One fixed axle carries the tail wheel of a pool-cleaning robot. Datum: the middle of the wheel, distances along the axle, mm.

The wheel's hub is 75.2 long, and its bore opens from 8.2 in the middle to 8.9 at the ends. On each side the axle lies in a moulded slot, 8.1 wide, open below and closed above. The slot runs through the housing's wall, from 38.7 to 41 out, and a round boss carries its closed top on to 46.2. Nothing stands beyond the axle's ends. One 2.9 mm tapping screw per side comes up from below at 42.3 and keeps the axle in its slot. It also has to keep the axle from turning.

The wheel pushes upward with at most 71 N, the whole machine set down on its tail. The axle stands in chlorinated water all season with fine sand in the bearing, and it must come out for service. 20,000 a year.

Eight millimetres is set by the hub, so the question is whether it is strong enough. With 71 N in the middle of an 85 mm span, the moment is 71 x 85 / 4 = 1,510 N mm. Over a section modulus of 50 mm³ that makes 30 MPa, far below what 316 stands. I choose 316 for the chlorine and passivate it.

Bright bar already has the diameter and the finish for a bearing. It is sawn, and only its ends are faced and chamfered by 0.4 on a lathe. The length of 92.6 brings each end 0.1 past its boss and leaves 2.4 of steel outside the screw's hole. The slots have no end walls, so the screws also keep the axle from sliding out.

A 3.2 hole is drilled across at 42.3 on each side, both in one jig so that they line up. The screws pass through the axle, which stops it turning. The wheel's load goes into the closed tops of the slots and not into the screws.

The model, in FreeCAD:

```python
"""Tail axle."""

import FreeCAD as App
import Part
from FreeCAD import Vector

SIDES = (1, -1)
rear_axle_d = 8
rear_screw_x = 42.3
rear_axle_half = 46.3

r = rear_axle_d / 2
profile = [(0, -rear_axle_half), (r - 0.4, -rear_axle_half), (r, 0.4 - rear_axle_half), (r, rear_axle_half - 0.4), (r - 0.4, rear_axle_half), (0, rear_axle_half)]
points = [Vector(x, 0, z) for x, z in profile]
outline = Part.makePolygon(points + points[:1])
axle = Part.Face(outline).revolve(Vector(0, 0, 0), Vector(0, 0, 1), 360)

holes = [Part.makeCylinder(3.2 / 2, 10, Vector(0, -5, s * rear_screw_x), Vector(0, 1, 0)) for s in SIDES]
axle = axle.cut(holes)

result = axle
Part.show(result)
```
